At the knee of a walking aid, a flat rod 25 mm wide and 3 mm thick lies in the open channel of a plastic arm, and this part closes the channel and clamps the rod. With the knee axis as datum and y up the rod, the arm's socket is 34 mm wide and runs from y = 13.5 mm to y = 54 mm, its round hinge ring has a 19 mm radius, and three countersunk M3 × 10 screws come through arm and rod at (0, 45), (−5, 27) and (5, 27), reaching 3.7 mm past the rod's face. The rod stands 0.2 mm proud of the channel; the lower arm swings past 4.4 mm beyond its face. The joint carries 9 N across the knee axis at each stride, outdoors too. Make 4,000 a year.

The plate has to press on the rod, hold three threads and stay out of the swinging arm's way. It is 4 mm thick, which leaves 0.4 mm to that arm and gives each screw 3.7 mm of thread, about seven turns of M3.

It is flat. The rod stands 0.2 mm proud, so the plate bears on the rod before it can touch the plastic.

The outline follows the socket: 34 mm wide, up to y = 54 mm. Its lower end is hollowed to 19.4 mm radius, which clears the hinge ring by 0.4 mm. Corners have 1.2 mm radii.

The load is small: 9 N at about 33 mm from the screws is 0.3 N m. Aluminium 5052 is enough, and the plate weighs about 13 g where steel would weigh 39 g on a swinging leg. It is laser cut from sheet, drilled and tapped in a jig, then anodised against rain and sweat.

CAD program (CadQuery, mm):

```python
"""Knee clamp plate."""

import cadquery as cq

SOCKET_W = 34
KNEE_ROD_SCREWS = [(0, 45), (-5, 27), (5, 27)]
PLATE_T = 4
KNEE_R = 19
KNEE_MOUTH = 54
KNEE_SHOULDER = 13.5


plate = (
    cq.Workplane("XY")
    .center(0, (KNEE_SHOULDER + KNEE_MOUTH) / 2)
    .rect(SOCKET_W, KNEE_MOUTH - KNEE_SHOULDER)
    .extrude(PLATE_T)
    .cut(cq.Workplane("XY").circle(KNEE_R + 0.4).extrude(PLATE_T))
    .edges("|Z")
    .fillet(1.2)
    .faces(">Z")
    .workplane(origin=(0, 0, 0))
    .pushPoints(KNEE_ROD_SCREWS)
    .hole(3)  # M3
)

result = plate
```
